- Holds a valve actuator up against a PTFE header, and is undone by hand to change the valve. 400 a year.
- Datum: header underside, on the valve's axis; distances run downward.
- Header boss: M56 × 2 male thread, ending at 13 mm.
- Actuator: a collar 53 mm across and 3 mm thick lies on the boss end. The body below it is 44 mm across and must pass through the nut before the air fittings go in; these stick out of its side from 31 mm down.
- Load: 4.1 bar liquid inside a 44 mm seal.
- Lock: a sprung pin in the header, centred 31.8 mm from the axis and 6.3 mm across, ends in a radial blade 2.7 mm wide. The blade reaches from 3 mm down to 4.6 mm and has to stop the nut turning.
- Room: 31.4 mm radius, to a leg beside the outer valves. The actuator's leak port starts 20 mm down. The next valve is 72.4 mm away.
- Cabinet air to 60 °C, possible acid drips.

Liquid pushes the actuator down with 0.41 × 1521 = 623 N. The nut is turned from 6061 and anodised, because a plastic one would creep along with the PTFE boss.

- It has 10 mm of M56 × 2 thread, then a recess for the collar, then a 2.5 mm lip with a 45 mm hole that clears the 44 mm actuator. The lip sees 623 / (π × 53 × 2.5) = 1.5 MPa in shear.
- The outside is 61.5 mm. That clears the leg by 0.65 mm and leaves 10.9 mm between neighbouring nuts for fingers. It is knurled for grip.
- The top edge has 24 notches, 3 mm wide and 1.8 mm deep, for the lock blade. One notch is 2 / 24 = 0.08 mm of thread travel, so the nut can be locked close to where it comes tight.
- The nut runs from 3 to 18.5 mm below the header, so it stays clear of the leak port. Backed off its 10 mm of thread it reaches 28.5 mm, still short of the air fittings.

The part in FreeCAD (millimetres):

```python
"""Ring nut. Clamps the actuator's collar on the boss; notched for the lock pin.

z runs downward from the nut's top face, 3 mm below the header's underside.
COLLAR_Z and NUT_Z count from a face inside the header, SUPPLY_LEVEL above its underside.
"""

import math
import FreeCAD as App
import Part
from FreeCAD import Vector

EDGE = 0.5
BOSS_D = 56
BOSS_H = 13
SUPPLY_CAP_D = 44
SUPPLY_LEVEL = 8.5
COLLAR_Z = SUPPLY_LEVEL + BOSS_H
COLLAR_T = 3
NUT_D, NUT_H, NUT_GAP = 61.5, 15.5, 3
NUT_LIP = SUPPLY_CAP_D + 1  # passes over the actuator's body
NUT_Z = SUPPLY_LEVEL + NUT_GAP
NUT_DEPTH = COLLAR_Z + COLLAR_T - NUT_Z
NOTCHES, NOTCH_W, NOTCH_H = 24, 3, 1.8
KNURL_PITCH, KNURL_H = 1.35, 0.25


def turned(profile):
    """A solid of revolution about z from (diameter, z) corners."""
    points = [Vector(d / 2, 0, z) for d, z in profile]
    face = Part.Face(Part.makePolygon(points + points[:1]))
    return face.revolve(Vector(0, 0, 0), Vector(0, 0, 1), 360)


def polar(shape, count):
    """Copies of a shape, evenly spaced about z."""
    return [shape.rotated(Vector(0, 0, 0), Vector(0, 0, 1), i * 360 / count) for i in range(count)]


def knurl(d, h):
    """V-grooves along z, KNURL_H deep and open to the outside."""
    r = d / 2
    points = [Vector(r - KNURL_H, 0, 0), Vector(r + KNURL_H, -2 * KNURL_H, 0), Vector(r + KNURL_H, 2 * KNURL_H, 0)]
    groove = Part.Face(Part.makePolygon(points + points[:1])).extrude(Vector(0, 0, h))
    return polar(groove, round(math.pi * d / KNURL_PITCH))


NUT_OUTLINE = [(NUT_D, 0), (NUT_D, NUT_H - 2 * EDGE), (NUT_D - 4 * EDGE, NUT_H)]
NUT_BORE = [(NUT_LIP, NUT_H), (NUT_LIP, NUT_DEPTH), (BOSS_D + 0.4, NUT_DEPTH),
            (BOSS_D + 0.4, NUT_DEPTH - COLLAR_T), (BOSS_D, NUT_DEPTH - COLLAR_T), (BOSS_D, 0)]

nut = turned(NUT_OUTLINE + NUT_BORE)
notch_l = 2 * (NUT_D - BOSS_D)
notch = Part.makeBox(notch_l, NOTCH_W, NOTCH_H, Vector((BOSS_D - notch_l) / 2, -NOTCH_W / 2, 0))
nut = nut.cut(polar(notch, NOTCHES))
nut = nut.cut(knurl(NUT_D, NUT_H))

result = nut
Part.show(result)
```
